- Supports the inner end of a gas spring's mounting post inside a hinged steel cover.
- Datum: the post's axis, which is level and runs across the machine.
- Post: 20 mm across and 27 mm long, welded between this part and the cover's 1.5 mm side skirt. An M6 screw runs through it into the spring's pivot pin, which bears on the part's other face.
- The part stands on a flat 3 mm sill whose top is 47 mm below the axis, flush with the sill's inner edge.
- With the cover shut, the spring pushes with 585 N to the rear, 30° above level, 12.5 mm inboard of that edge. Its 18 mm tube leaves only 3.5 mm beside the edge.
- Dry, but hands reach in to the battery.
- 400 a year.

The thin skirt alone would buckle under a spring that pushes well inboard of it. A plate at the post's inner end turns the post into a beam held at both ends, and ties it to the sill, which the spring tries to lift.

The load lies almost in the plate's plane, so flat 3 mm S235 does, laser-cut without a bend. The level part of the push is 507 N. It acts 14 mm inboard of the plate's middle, and the skirt holds the post's other end 29 mm outboard of it, so the plate takes 507 x (29 + 14) / 29 = 750 N. At 47 mm above the sill this makes 35 N m, and over a foot 100 mm long that is only 7 MPa. The long foot spreads the weld along the thin sill.

Above the foot the plate tapers to a head 30 mm wide, 5 mm more than the post on each side for its weld. A 6.6 mm hole passes the screw. The upper corners are rounded to 8 mm and the plate is tumbled, because forearms pass it on the way to the battery.

CAD program (OpenSCAD, mm):

```openscad
// Stay gusset. Stands on the sill's inner edge, and carries the stay post's inner end at the origin. Drawn lying flat: y is up, and the post's axis is z.

$fn = 96;

CLEAR_6 = 6.6;
SILL_Z = 293;
SILL_T = 3;
STAY_POST_D = 20;
STAY_HIGH = [390, 343];
STAY_GUSSET = [100, 3];

foot = STAY_GUSSET[0];
t = STAY_GUSSET[1];
sill = SILL_Z + SILL_T - STAY_HIGH[1];
head = STAY_POST_D / 2 + 5;
corner_r = 8;

// The sides run on below the sill, so that the cut there leaves the foot's corners sharp.
module outline() {
    low = sill - 2 * corner_r;
    intersection() {
        offset(r = corner_r) offset(delta = -corner_r)
            polygon([
                [-foot / 2, low], [foot / 2, low], [foot / 2, sill + 8],
                [head, head], [-head, head], [-foot / 2, sill + 8]
            ]);
        translate([-foot, sill]) square(2 * foot);
    }
}

linear_extrude(height = t)
    difference() {
        outline();
        circle(d = CLEAR_6);
    }
```
